- What it does: cushions the end of a steel arm's swing, on one face of the arm.
- Datum: the hinge axis for distances out, and the lower of two holes in the arm for heights.
- Arm: 5 mm plate with 5 mm holes at 23 mm out, height 0, and 23.5 mm out, height 11.5 mm. Its edge is 12 mm from the axis.
- Fixed steel horn: 5 mm thick. Its lower edge meets the block from 13 to 29 mm out, slopes from 2 mm up to 7 mm height, and passes 5 mm above the lower hole's centre. Its upper edge lies 1.4 mm further back.
- At contact the horn's edge must be 8 mm from the arm's face.
- Nothing hard may stand in the horn's path.
- Load: knocks, and up to 35 N m about the hinge.
- Weather: -20 to 60 °C, wet.
- Quantity: 3,000 a year.

A load of 35 N m at about 21 mm from the axis is 1.7 kN. Spread over a patch of roughly 16 × 5.5 mm, that is 19 MPa, so the block must be tough as well as soft. I mould it in TPU, 8 mm thick, and expect it to give about 3 mm at full load.

The outline is a four-sided pad with 2 mm corners, which covers the horn's whole path. An M4 screw through the lower hole holds it. The nut sits in a hexagonal pocket, 7.2 mm across flats and 5.5 mm deep. That leaves 2.5 mm of TPU under the nut, and the 5 mm nut ends 0.5 mm below the face. The pocket also keeps the nut from turning.

One screw alone would let the pad rotate, so a moulded peg, 4 mm across and 2 mm long, enters the arm's upper hole.

The model, in CadQuery:

```python
"""Stop block. Polyurethane buffer on a face of the arm: the near one holds the nut, the far one the screw's head.

The hinge axis is x = 0, and out from it is -x. Height runs along y, with the arm's lower hole at y = 98.5. The arm's face is z = 0.
"""

import math

import cadquery as cq

BLOCK_CORNERS, BLOCK_SCREW = [(-32, 92), (-15, 92), (-12, 112), (-29.5, 119.5)], (-23, 98.5)
BLOCK_T, BLOCK_POCKET = 8, 5.5  # nut and head lie sunk, and below the horns' path
BLOCK_PEG, PEG_D, PEG_L = (-23.5, 110), 4, 2
side = 1

block = cq.Workplane("XY").polyline(BLOCK_CORNERS).close().extrude(side * BLOCK_T).edges("|Z").fillet(2)
screw_hole = cq.Workplane("XY").moveTo(*BLOCK_SCREW).circle(2.1).extrude(side * BLOCK_T)

pocket = cq.Workplane("XY", origin=(*BLOCK_SCREW, side * BLOCK_T))
if side > 0:
    pocket = pocket.transformed(rotate=(0, 0, 10)).polygon(6, 2 * 3.6 / math.cos(math.pi / 6))
else:
    pocket = pocket.circle(4.3)
pocket = pocket.extrude(-side * BLOCK_POCKET)

# keeps it from turning on its screw
peg = cq.Workplane("XY").moveTo(*BLOCK_PEG).circle(PEG_D / 2).extrude(-side * PEG_L)

result = block.cut(screw_hole).cut(pocket).union(peg)
```
